- Keeps chips and dust off the solder side of a controller board behind a router's gantry.
- Two horizontal beams, each 20 mm wide, lie 77 mm apart between centre lines. Their flat backs are the datum, and M5 nuts sit in a slot along each centre line.
- The board is 100 x 90 mm and stands 10 mm behind this part, on four M5 standoffs at 87 x 77 mm, centred on the board.
- The standoffs' studs are 8 mm long and must still reach the nuts, which start at the beams' backs.
- Live solder joints face it, at 24 V.
- Nothing may stand above the top beam, whose upper edge is 10 mm over its centre line.
- 5,000 a year, no load but its own weight.

Solder joints face this part, so it should insulate. A flat acrylic sheet does that and lets the user see the board. It has no bends and no load, so a laser cuts it complete, holes first, and no tool is needed.

The sheet closes the 57 mm gap between the beams. It is 92 mm high, 7.5 mm past the hole centres, so it overlaps each beam by 17.5 mm and stays below the top one's edge. It is 146 mm wide and so reaches 23 mm past the board at each end; a chip that flies past the end would have to turn back to reach the solder.

Four 5.5 mm holes at 87 x 77 mm take the standoffs' studs, so the board's own fixings hold the cover too. At 3 mm thick it leaves 5 mm of stud for the nuts. The corners have a 3 mm radius.

The model, in build123d:

```python
"""Board cover. Lies on the backs of the beams, and keeps chips off the board's solder side."""

from build123d import *

PROFILE = 20
FRAME_H = 240
M5_CLEAR = 5.5
X_AXIS_Z = 186
X_ROD_Z = 33
BEAM_Z = (X_AXIS_Z - X_ROD_Z, FRAME_H - PROFILE / 2)
BOARD_HOLES = (87, BEAM_Z[1] - BEAM_Z[0])
COVER, COVER_T, COVER_R = (146, 92), 3, 3

with BuildPart() as part:
    with BuildSketch():
        RectangleRounded(*COVER, COVER_R)
        with GridLocations(*BOARD_HOLES, 2, 2):
            Circle(M5_CLEAR / 2, mode=Mode.SUBTRACT)
    extrude(amount=COVER_T)

result = part.part
```
